Under the tail of a forearm-worn toy hangs a rigid cuff that must drop 24 mm in steps, hold against 30 N, and be let down with one hand; this piece connects the two. From the tail's flat underside and centre line, a saddle 52 mm wide clamps it in a slot 16.4 wide and 2.7 deep. On each side the cuff has a rail slot 3.6 × 16.4 mm starting 29.4 out, under a lip whose lower face is 6.2 below the tail when the cuff is up. It also has an outward-facing rack, its floor 39.2 out but 38.7 under the lowest tooth, with seven teeth 1.6 deep at 4 mm pitch; the lowest hangs 34.5 below the tail, and the faces lean 10° to draw a catch in. It meets sweat and water, and 60,000 a year are needed.

Guiding, holding and releasing can all be done by one springy piece, so I mould it in polypropylene, which stands repeated bending and water.

A 2.7 mm bar lies clamped under the tail. From it two 3.2 mm rails run down through the cuff's slots, and a 2 mm lug on each stops the cuff after 24 mm.

Outside them hang two tongues, 16 mm wide and 2.2 mm thick, each with a pawl 25.7 mm below its root. They are moulded 0.4 mm too close, so they press into the rack, except with the cuff fully up, where the deeper floor leaves them 0.1 mm free. To release, each bends 2 mm in all: 3 × 1300 × 14.2 × 2 / 25.7³ = 6.5 N at 1% strain. The ribbed ends stand almost 90 mm apart, so releasing both with one hand is to be tested.

The pawls' faces lean with the teeth, so the load pulls them in. At 15 N each the 16 × 1.6 mm catch bears 0.6 MPa.

It is moulded on edge, so rails, tongues and hooks all lie in the parting plane. Only the three pockets in each shoulder face outward, and need a slide on each side.

The part in CadQuery (millimetres):

```python
"""Strap, drawn with x across the arm from the centre line, y up and z along the arm; the tail's underside lies at y = 105.
The cuff slides on its two rails, whose lugs keep it from coming off. It hangs on the pawls of the two tongues and clicks up
over them; lifting the ribbed ends lets it down. The pawls are moulded closer than the racks, and press with 1.3 N in every notch
but the first: that one is deeper, so that they take no set while the cuff is pushed shut for storage."""

import math
import cadquery as cq

DRAFT = 0.5
PLAY = 0.2
CUFF_DROP = 24
SEAM_Z = 119
TRAY_FLOOR = -14
CUFF_IN = 28
CUFF_OUT = 43.5
CUFF_TOP = 102
CUFF_WALL = 1.4
KEEPER = 3.2
STRAP_WIDTH, STRAP, STRAP_BAR, STRAP_Y, STRAP_ROOT = 16, 2.2, 2.7, 41.2, 96.2
STRAP_RIBS, STRAP_RIB_PITCH, STRAP_END, STRAP_POCKET, STRAP_POCKET_PITCH = 8, 1.6, 67.5, 3.2, 4.7
RAIL_Y, RAIL, RAIL_LUG, RAIL_END = CUFF_IN + CUFF_WALL + PLAY, 3.2, 2, 68
RACK_Y = 39.2
TOOTH_HOOK = 10
PAWL_Z = 70.5
PAWL_PRELOAD = 0.4


def pad(corners):
    """Half the width of the strap, drafted from the middle plane; corners run anticlockwise."""
    return cq.Workplane("XY").polyline(corners).close().extrude(STRAP_WIDTH / 2, taper=DRAFT)


def hook_face(y, below=0.0):
    """A point of the face on which the lowest tooth hangs; it leans so that the load draws the pawl in."""
    return y, PAWL_Z - below - (y - RACK_Y) * math.tan(math.radians(TOOTH_HOOK))


top, face = SEAM_Z + TRAY_FLOOR, STRAP_Y + STRAP
under, lug, back, tip = top - STRAP_BAR, CUFF_TOP - KEEPER - CUFF_DROP - 0.1, RAIL_Y + RAIL, RACK_Y - PAWL_PRELOAD
crest = top - 0.1
root = under + 1.2  # stops and rails reach this far into the bar

# rail with its lug
side = (
    cq.Workplane("XY")
    .moveTo(RAIL_Y, root)
    .lineTo(RAIL_Y, RAIL_END + 1)
    .tangentArcPoint((1, -1))
    .lineTo(back - 1, RAIL_END)
    .tangentArcPoint((1, 1))
    .lineTo(back, root)
    .close()
    .extrude(STRAP_WIDTH / 2, taper=DRAFT)
)
side = side.union(pad([
    (back - 1.6, lug - 3.64), (back + RAIL_LUG, lug - 2.2), (back + RAIL_LUG, lug), (back - 1.6, lug),
]))

# stop beside the saddle
stop = CUFF_IN - 1.8
side = side.union(pad([(stop, root), (stop, under - 1.2), (stop + 1, under - 1.2), (stop + 2.2, root)]))

# shoulder and tongue
slope = STRAP_Y + STRAP_ROOT
side = side.union(pad([(slope - crest, crest), (face, slope - face), (face, STRAP_ROOT + 0.4), (38, crest)]))
side = side.union(pad([
    (STRAP_Y, STRAP_ROOT + 1), (STRAP_Y, STRAP_END + 0.2), (face, STRAP_END + 0.2), (face, STRAP_ROOT - 1),
]))

# pawl
side = side.union(pad([
    hook_face(STRAP_Y + 1.2, PLAY), hook_face(tip, PLAY), (tip, PAWL_Z - 0.6), (STRAP_Y + 1.2, STRAP_END - 1.2),
]))

# ribbed end
side = side.union(pad([
    (STRAP_Y - 0.9, STRAP_END + 1.2), (STRAP_Y + 1.2, STRAP_END - 1.6),
    (face + 1, STRAP_END - 1.2), (face - 1, STRAP_END + 1.2),
]))
for k in range(STRAP_RIBS):
    z = STRAP_END + STRAP_RIB_PITCH * k
    side = side.union(pad([(face - 0.5, z - 0.6), (face + 0.5, z + 0.6), (face - 0.5, z + 1.8)]))

# bar across both sides
strap = pad([(-36, under), (36, under), (36, crest), (-36, crest)])
strap = strap.union(side).union(side.mirror("YZ"))
strap = strap.union(strap.mirror("XY"))

# three pockets between the ribs of each shoulder
reach = CUFF_OUT + 1
for k in (-1, 0, 1):
    pocket = (
        cq.Workplane("XY", origin=(0, 0, k * STRAP_POCKET_PITCH - STRAP_POCKET / 2))
        .polyline([
            (STRAP_Y - 0.2, STRAP_ROOT + 2.3), (reach, STRAP_ROOT + 2.3),
            (reach, STRAP_ROOT + 7.3), (STRAP_Y - 5, STRAP_ROOT + 7.3),
        ])
        .close()
        .extrude(STRAP_POCKET)
    )
    strap = strap.cut(pocket).cut(pocket.mirror("YZ"))

result = strap
```
